Two stacked copper bars share out a drone's battery current, at up to 61 V. They need a touch guard, 60 a year. Heights are from the frame plate below, positions from the bars' centre.

- The bars reach 63 mm from the centre. The upper one's top is at 36 mm, on two pillars at (0, ±20) with M5 threads.
- Sleeved cable lugs, 11 mm across, leave along each of the four diagonals: one 12 mm to the left of it with its axis at 23 mm, one 12 mm to the right at 41 mm.
- Toward -x a power switch feeds the bars. Its face is at x = -86 mm and 44 mm high; the feed tabs there reach 34 mm either side.
- Posts stand 72 mm from the centre at the nearest. Cables cross overhead from 53 mm up.
- Screw heads on the pillars are live and must be out of a finger's reach.

The shape is a drum with a tunnel: 68 mm radius round the bars, and a 76 mm wide extension to x = -85.5 mm. Its end is open, and the switch's face closes it to 0.5 mm up to 44 mm. Above that a slot 4.8 mm high stays open, too low for a finger to reach the live metal, which is 10 mm away. At 50 mm high it clears lugs and overhead cables.

Eight notches, 11.6 mm wide and open at the bottom, let the cover drop over lugs already in place. A sleeve fills the top of each to 0.3 mm a side. What stays open below it would not be safe: 11.6 mm stops a 12 mm test finger's shank but not its tapered tip, and live copper lies within 7 mm of the outside. So a second print closes it: a 1.2 mm thick band that stands on the plate 0.5 mm inside the cover's wall, follows it past all eight notches to x = -70 mm, and goes round the bars before the lugs do. It is 35 mm high, but 17 mm under the low sleeves, so that all eight sleeves keep it down with 0.5 mm to spare. The gaps left beside them are under 3 mm. A finger that pushes the band in presses it against the bars' ends, whose undersides lie 1 mm below its top, and still touches only plastic.

The pillars' own screws hold it. Each sits in a 10 mm well whose 2 mm floor rests on the upper bar. An M5 cap head then ends 7 mm below the cover's top. That alone is not out of reach, as a fingertip can go further than that into a 10 mm hole. So I shut each well with a bought ribbed push-in plastic plug, at most 6 mm deep to clear the head and 1 mm proud to clear the cables.

At 60 a year a mould would not pay. I print cover and band in PA12 powder, which insulates, is tough at a 1.2 mm wall and needs no supports.

The model, in OpenSCAD, without the bought plugs. Its result is the cover; the second print is modelled apart from it, as band:

```openscad
// Bus cover. It stands on the lower plate, open toward the power switch; the sleeved lugs fill the tops of its notches, and a loose band closes the rest. The pillars' screws lie in two wells, shut with bought plugs.

$fn = 96;
eps = 0.01;

ARM_Z = 1125;
ARM_ANGLES = [45, 135, 225, 315];
FRAME_H = 72;  // between the plates
FLOOR_Z = ARM_Z - FRAME_H / 2;
BUS_T = 2;
BUS_LUG_R = 52;
BUS_OFFSET = 12;
PILLAR_H = 16;
PILLAR_Y = 20;
PLUS_Z = FLOOR_Z + PILLAR_H;
MINUS_Z = FLOOR_Z + 2 * PILLAR_H + BUS_T;
BUS_COVER_R = 68;
BUS_COVER_H = 50;
BUS_COVER_WALL = 1.2;
BUS_COVER_FEED = [85.5, 76];
LUG_D = 11;
BOTH = [-1, 1];

PILLARS = [for (s = BOTH) [0, s * PILLAR_Y]];

reach = BUS_COVER_FEED[0];
width = BUS_COVER_FEED[1];
seat = MINUS_Z + BUS_T - FLOOR_Z;

// The round cover with its feed toward -x
module outline(wall, reach) {
    circle(BUS_COVER_R - wall, $fn = 240);
    translate([-reach, -width / 2 + wall])
        square([reach, width - 2 * wall]);
}

// A notch, open at the bottom, with a round top about the lug's centre
module notch(y, z) {
    d = LUG_D + 0.6;
    hull() {
        translate([y, z + BUS_T + 5 - FLOOR_Z]) circle(d = d);
        translate([y - d / 2, -1]) square([d, 1]);
    }
}

difference() {
    union() {
        difference() {
            linear_extrude(BUS_COVER_H) outline(0, reach);
            translate([0, 0, -eps])
                linear_extrude(BUS_COVER_H - BUS_COVER_WALL + eps)
                    outline(BUS_COVER_WALL, reach + eps);
        }
        for (p = PILLARS)
            translate([p[0], p[1], seat])
                cylinder(r = 5 + BUS_COVER_WALL, h = BUS_COVER_H - seat);
    }

    // Wells for the pillars' screws
    for (p = PILLARS) translate(p) {
        translate([0, 0, seat + 2])
            cylinder(d = 10, h = BUS_COVER_H - seat - 2 + eps);
        translate([0, 0, seat - eps])
            cylinder(d = 5.5, h = BUS_COVER_H - seat + 2 * eps);
    }

    // Notches for the lugs
    for (angle = ARM_ANGLES)
        rotate([0, 0, angle])
            translate([BUS_LUG_R, 0, 0])
                rotate([90, 0, 90])
                    linear_extrude(BUS_COVER_R / 2) {
                        notch(BUS_OFFSET, PLUS_Z);
                        notch(-BUS_OFFSET, MINUS_Z);
                    }
}
```
